This part joins two stages of a servo's gearbox: a wheel fixed on it brings in up to 0.35 N·m at stall, and its teeth drive a larger wheel at 4.7:1. It spins at up to 1,400 rpm in grease.

Two bronze bushes carry it, each with a 2 mm bore and 2 mm long. At the end that faces the other bush, each bore widens to 2.35 mm over the last 0.3 mm. The lower one's top face is zero, and the upper one faces it at 6.5 mm. The driven wheel has 47 teeth of module 0.3 (shift −0.5), lies 8.55 mm away and spans 3.75 to 6.35 mm. The incoming wheel has a hub 1.6 mm thick from 0.15 to 1.75 mm, goes on from below, and can have any hole. We build 10,000 servos a year, with one of these in each.

Ten teeth of module 0.3, shifted by +0.5, have a root of just 2.55 mm. A bore for a useful pin would leave no rim, so the pinion and its arbor are one piece of 16MnCr5: turned, hobbed, case-hardened and ground.

The journals are 1.975 mm, for a running fit in the 2 mm bushes, with 0.2 mm fillets at their roots. The driven wheel sits close to the upper bush, which takes about 180 N. Acting 1.05 mm from the journal's root, that bends it by some 250 MPa.

At the lower end the teeth are turned down from 3.82 to 3.3 mm over 1.6 mm. The hub is pressed on up to that shoulder and is driven by the tooth flanks, so no key weakens the core. Collars of 2.5 mm, 0.1 mm high, run against the bushes and keep the teeth off them.

The model, in CadQuery:

```python
"""Second pinion. Heights count from the underside of the servo's case, 26.2 mm below the lower bush's top face."""

from math import acos, copysign, cos, pi, radians, sin, tan
import cadquery as cq

LEAD_IN = 0.3
LEAD_IN_ANGLE = 30
FLARE = LEAD_IN * tan(radians(LEAD_IN_ANGLE))
STAGES = {1: (0.3, 8, 49, 1), 2: (0.3, 13, 44, 1.3), 3: (0.3, 10, 47, 2.6), 4: (0.5, 10, 32, 4.4)}
PRESSURE_ANGLE = 20
SHIFTS = {1: (0.55, -0.55), 2: (0.6, -0.6), 3: (0.5, -0.5), 4: (0.45, -0.35)}  # pinion, wheel
TIP_RELIEF = {1: (0.13, 0), 2: (0.06, 0), 3: (0.08, 0), 4: (0.1, 0.05)}  # off the diameter, so that each tip keeps a land
THINNING = {1: 0.02, 2: 0.015, 3: 0.01, 4: 0.01}  # of each tooth, for backlash
WHEEL_Z = {1: 22.55, 2: 23.75, 3: 29.95, 4: 25.3}  # underside of each stage's wheel
PINION_Z = {1: (22.4, 23.6), 2: (22.55, 25.15), 3: (26.35, 32.55), 4: (25.3, 32.55)}  # both ends of each pinion's teeth
BELL_HUB = 1.6
STUB = {2: (4.3, WHEEL_Z[1], WHEEL_Z[1] + STAGES[1][3]), 3: (3.3, PINION_Z[3][0], PINION_Z[3][0] + BELL_HUB), 4: (5.3, WHEEL_Z[3], PINION_Z[4][1])}
ARBOR_D, ARBOR_ENDS, ARBOR_FILLET, ARBOR_PLAY = 2, (24.3, 34.6), 0.2, 0.025
THRUST_D, THRUST_L = {3: 2.5, 4: 4}, 0.1


def level(z):
    return cq.Workplane("XY", origin=(0, 0, z))


def polar(r, angle):
    return r * cos(angle), r * sin(angle)


def tip_d(stage, wheel):
    module, *teeth, _ = STAGES[stage]
    return module * (teeth[wheel] + 2 + 2 * SHIFTS[stage][wheel]) - TIP_RELIEF[stage][wheel]


def half_tooth(r, stage, teeth, shift):
    """Half the angle that an involute tooth takes up at radius r."""
    module, a = STAGES[stage][0], radians(PRESSURE_ANGLE)
    b = acos(min(1, module * teeth / 2 * cos(a) / r))
    return (pi / 2 + 2 * shift * tan(a) - THINNING[stage] / module) / teeth + tan(a) - a - tan(b) + b


def toothed(plane, stage, teeth, shift, tip):
    """An involute outline, with a tooth on +x."""
    module = STAGES[stage][0]
    root, top = module * (teeth / 2 - 1.25 + shift), tip / 2
    foot = max(root, module * teeth / 2 * cos(radians(PRESSURE_ANGLE)))
    flank = [(r, half_tooth(r, stage, teeth, shift)) for r in (foot + (top - foot) * f for f in (0, 0.15, 0.4, 0.7, 1))]
    pitch, heel = 2 * pi / teeth, flank[0][1]
    outline = plane.moveTo(*polar(root, -heel))
    for at in (k * pitch for k in range(teeth)):
        rising = [polar(r, at - half) for r, half in flank]
        falling = [polar(r, at + half) for r, half in reversed(flank)]
        if foot > root:
            outline = outline.lineTo(*rising[0])
        outline = (
            outline.spline(rising[1:], includeCurrent=True)
            .threePointArc(polar(top, at), falling[0])
            .spline(falling[1:], includeCurrent=True)
        )
        if foot > root:
            outline = outline.lineTo(*polar(root, at + heel))
        outline = outline.threePointArc(polar(root, at + pitch / 2), polar(root, at + pitch - heel))
    return outline.close()


def stub_ends(stage):
    """The stub's free end, which leads into the wheel, and its shoulder."""
    _, low, high = STUB[stage]
    return (high, low) if high == PINION_Z[stage][1] else (low, high)


def pinion_teeth(stage):
    start, end = PINION_Z[stage]
    tip = tip_d(stage, False)
    teeth = toothed(level(start), stage, STAGES[stage][1], SHIFTS[stage][0], tip).extrude(end - start)
    if stage in STUB:
        (free, shoulder), r, outside = stub_ends(stage), STUB[stage][0] / 2, tip
        around = (
            cq.Workplane("XZ")
            .polyline([(r - FLARE, free), (r, free + copysign(LEAD_IN, shoulder - free)), (r, shoulder), (outside, shoulder), (outside, free)])
            .close()
            .revolve(360, (0, 0, 0), (0, 1, 0))
        )
        teeth = teeth.cut(around)
    return teeth


def thrust_faces(stage):
    """Both ends of a pinion, with the collars that keep its teeth off its neighbours."""
    (low, high), collar = PINION_Z[stage], THRUST_L * (stage in THRUST_D)
    return low - collar, high + collar


stage = 3

(foot, head), (low, high), r = ARBOR_ENDS, thrust_faces(stage), (ARBOR_D - ARBOR_PLAY) / 2
pinion = (
    level(foot)
    .circle(r)
    .extrude(head - foot)
    .edges("%CIRCLE")
    .chamfer(LEAD_IN)
    .union(level(low).circle(THRUST_D[stage] / 2).extrude(high - low))
    .edges("%CIRCLE")
    .filter(lambda e: low - 0.01 < e.Center().z < high + 0.01 and e.radius() < r + 0.01)
    .fillet(ARBOR_FILLET)
    .union(pinion_teeth(stage))
)

result = pinion
```
